A petrol tank hangs beside a model engine from a bracket on the crankcase's flat rear plate. Positions are x to the right and z up from the crank's axis, seen from the front. Two M2 screws hold the bracket to the plate at (−19.5, 5.3) and (−8, 17). Two M1.6 screws hold the tank's cradle behind it at (−48.3, 23.3) and (−29.3, 23.3). The 24 mm tank runs through the bracket's plane with its axis at (−38.8, 35.3). A bearing cap and its screw heads fill the space from x = −11.5 rightwards up to z = 5, and from x = −10.6 up to z = 7.5. Tank and cradle weigh 65 g full, centred 10 mm behind the plate; allow ten times that for handling shocks. 300 a year.

All four screws run front to back through one upright plane, so a flat plate does the job: 2 mm C260 brass, laser cut, with the holes drilled in a jig.

The plate runs as a diagonal strap across the two M2 screws, then as an arm up to the cradle. The strap's lower edge slants past the bearing cap and its screw heads. The top is scooped to a 12.3 mm radius, so the tank passes with 0.3 mm of clearance and rests only on its cradle. Around the cradle's screw holes at least 1.4 mm of metal remains.

A slot 4.6 mm wide and 11.6 mm long lies along the arm and leaves about 7 mm of width in total. A shock of 6.5 N bends the arm most when it comes from the front or the rear. The tank's axis lies about 27 mm up the arm from the narrowest section, at the slot's lower end, so the shock bends that section with 176 N mm. The stress is 176 / (7 × 2² / 6) = 38 MPa, still well below the brass's yield.

The model, in CadQuery:

```python
"""Tank bracket, drawn lying flat: x is the engine's x, y is its z, and z runs forward from the plate's rear face."""

import cadquery as cq

SIDES = (-1, 1)
CLEAR = {1.6: 1.8, 2: 2.2, 2.5: 2.7, 3: 3.4}
PLATE_SCREWS = [(-19.5, 5.3), (-8, 17), (8, 17), (19.5, 5.3)]
TANK_X = -38.8
TANK_Z = 35.3
TANK_D = 24
BRACKET_T = 2
CRADLE_SCREWS = [(i * 9.5, -12) for i in SIDES]

CRADLE_BOLTS = [(TANK_X + x, TANK_Z + z) for x, z in CRADLE_SCREWS]

left, right = TANK_X - TANK_D / 2, TANK_X + TANK_D / 2
outline = [(left, 28), (left, 22.5), (-29.5, 1), (-17, 1), (-4.5, 14.5), (-4.5, 20.5), (-10, 20.5), (-22.5, 9.5), (-28.5, 20.5), (right, 22), (right, 28)]

bracket = (
    cq.Workplane("XY")
    .polyline(outline)
    .close()
    .extrude(BRACKET_T)
    .edges("|Z")
    .filter(lambda e: e.Center().y < 27)
    .fillet(1)
)

bracket = (
    bracket.faces(">Z")
    .workplane(origin=(0, 0, 0))
    .moveTo(TANK_X, TANK_Z)
    .circle(TANK_D / 2 + 0.3)
    .cutThruAll()
    .moveTo(-31.2, 12)
    .slot2D(7 + 4.6, 4.6, 123)
    .cutThruAll()
    .pushPoints(CRADLE_BOLTS)
    .hole(CLEAR[1.6])
    .pushPoints(PLATE_SCREWS[:2])
    .hole(CLEAR[2])
)

result = bracket
```
